Needed: 1,200 a year of the insulator that holds the centre contact in a BNC jack and seals the jack against vacuum behind it. Datum: the step in the shell; plus is toward the mouth.
- Kovar shell: bore 7.3 mm from 0 to +9.6 mm, 8.13 mm or more from there to the mouth, 6.6 mm behind 0. The seal is brazed in the 7.3 mm bore.
- BNC limits: front part at most 4.72 mm across, tip at +14.4 to +14.9 mm.
- Socket: 2.15 mm across, from +5.05 to +14.55 mm. Its fingers flex from +8.05 mm on, need 0.15 mm a side and must be stopped before 0.25 mm. Centre its solid rear.
- A 1.7 mm pin runs behind the socket. A metal washer, hole 2.2 mm, is brazed to this piece at -2 mm. The socket is threaded through from behind.
- 1 kV from pin to shell; 50 ohms as nearly as possible.
- 100 N sideways at the tip; -196 to 450 C.

One tube has to seal, centre and insulate at 450 C, so it is alumina. It is pressed on a mandrel, turned before firing, then ground where it joins.

The collar is 7.2 mm across and 4 mm long. The shell shrinks onto it after brazing, and it carries the nose, so a knock stays off the washer's seal. The nose is 4.65 mm across and ends at +14.6 mm. The gap round it offsets the ceramic's high permittivity. At its root a knock gives 100 × 10.6 / 9.4 mm³ = 113 MPa, somewhat more at the 0.5 mm fillet, against about 300 MPa.

The 2.2 mm bore passes the socket and centres its rear for 2.55 mm. From +7.6 mm it opens to 2.6 mm, which gives each finger 0.225 mm and then stops it.

Behind the collar a 4.2 mm stub, 2 mm long, gives the washer a flat face and keeps live metal away from the shell's step.

The model, in CadQuery:

```python
"""Long insulator. Air side. Its collar shuts the shell's bore, and the stub behind it carries the washer."""

import cadquery as cq

CERAMIC_PLAY = 0.1
NOSE_D, NOSE_DEPTH = 4.65, 3.4
COLLAR_SEAT = 7.3
CERAMIC_EDGE = 0.15
FINGER_ROOM_D = 2.6
FINGER_ROOM_L, TUBE_BORE, ROOT_R = 7, 2.2, 0.5
COLLAR_DEPTH = 14
COLLAR_L = 4
STUB_D = 4.2
STUB_L = 2
COLLAR_D = COLLAR_SEAT - CERAMIC_PLAY
STEP_DEPTH = COLLAR_DEPTH + COLLAR_L
TUBE_L = STEP_DEPTH - NOSE_DEPTH


def rims(part, diameter):
    """The round edges of one diameter, lowest first."""
    circles = part.edges("%CIRCLE")
    return circles.filter(lambda edge: abs(2 * edge.radius() - diameter) < 0.001).sort(lambda edge: edge.Center().z)


def insulator_tube(stock):
    """Seating face at z = 0. The collar carries the nose, the bore centres the socket, the relief stops its fingers."""
    collar = cq.Workplane("XY", origin=(0, 0, -stock)).circle(COLLAR_D / 2 + stock).extrude(COLLAR_L + stock)
    nose = cq.Workplane("XY", origin=(0, 0, stock)).circle(NOSE_D / 2 + stock).extrude(TUBE_L)
    tube = (
        collar.union(nose)
        .faces(">Z")
        .workplane()
        .cboreHole(TUBE_BORE - stock, FINGER_ROOM_D, FINGER_ROOM_L + stock)
    )
    tube = rims(tube, NOSE_D + 2 * stock)[0].fillet(ROOT_R)
    edges = rims(tube, COLLAR_D + 2 * stock).add(rims(tube, NOSE_D + 2 * stock)[-1])
    return edges.chamfer(CERAMIC_EDGE + 2 * stock)


stock = 0

stub = cq.Workplane("XY").circle(STUB_D / 2).extrude(-(STUB_L + stock))
insulator = insulator_tube(stock).union(stub).faces("<Z").workplane().hole(TUBE_BORE - stock)
insulator = rims(insulator, STUB_D)[-1].fillet(ROOT_R)

result = insulator
```
